A 12 mm power cable passes through a hollow steel gear in a robot's elbow and leaves sideways at both ends, while the joint swings through 317°. This bush keeps it off the gear's edges. The bore is 22 mm wide and 123 mm long, with 0.5 mm chamfers, and one bush goes in from each end. At one end the gear's face is 27 mm across and lies 9 mm inside a 34 mm hole in a housing that turns round it; at the other it opens into a 40 mm passage, 14 mm deep. 800 a year, indoors, near warm oil.

The cable rubs wherever it turns out of the bore, so the mouth matters most. It is a bell of 6 mm radius, and the head is 9 mm tall, which brings the mouth level with the housing's face.

The bush is moulded in PA6: tough, smooth against a cable sheath, and cheap at 800 a year from one simple tool. Wall 2 mm, length in the bore 61 mm, so that a pair lines 122 of the 123 mm. The outside is 21.9 mm at the mouth and tapers by 0.6° a side; the inside tapers with it, from about 18 to 16.6 mm. Everything widens toward the head, so the piece draws straight out and no parting line crosses the bell.

A 24.9 mm step rests on the gear's face. Above it the rim grows to 31.9 mm, which leaves 1 mm all round in the turning housing. Glue holds the bush.

The part in FreeCAD (millimetres):

```python
"""Elbow bush."""

import math

import FreeCAD as App
import Part
from FreeCAD import Vector


class BUSH:
    wall = 2
    head = 9
    bell = 6
    step = 1.5
    rim = 5
    play = 0.1
    draft = 0.6


class ELBOW_BUSH:
    d = 22
    length = 61


def edges_at(shape, level):
    return [e for e in shape.Edges if isinstance(e.Curve, Part.Circle) and abs(e.Curve.Center.z - level) < 1e-4]


def half_section(points):
    """A face through (radius, z), to be revolved about z."""
    return Part.Face(Part.makePolygon([Vector(r, 0, z) for r, z in points + points[:1]]))


b = ELBOW_BUSH

r, lip = (b.d - BUSH.play) / 2, BUSH.head - BUSH.wall
taper = math.tan(math.radians(BUSH.draft))
tip = r - b.length * taper
bush = half_section([(tip - BUSH.wall, -b.length), (tip, -b.length), (r, 0), (r + BUSH.step, 0), (r + BUSH.step + lip * taper, lip),
                     (r + BUSH.rim, lip), (r + BUSH.rim, BUSH.head), (tip - BUSH.wall + (b.length + BUSH.head) * taper, BUSH.head)])
bush = bush.revolve(Vector(0, 0, 0), Vector(0, 0, 1), 360)
bush = bush.makeFillet(BUSH.wall, [min(edges_at(bush, lip), key=lambda edge: edge.Curve.Radius)])
bush = bush.makeFillet(BUSH.bell, [min(edges_at(bush, BUSH.head), key=lambda edge: edge.Curve.Radius)])

result = bush
Part.show(result)
```
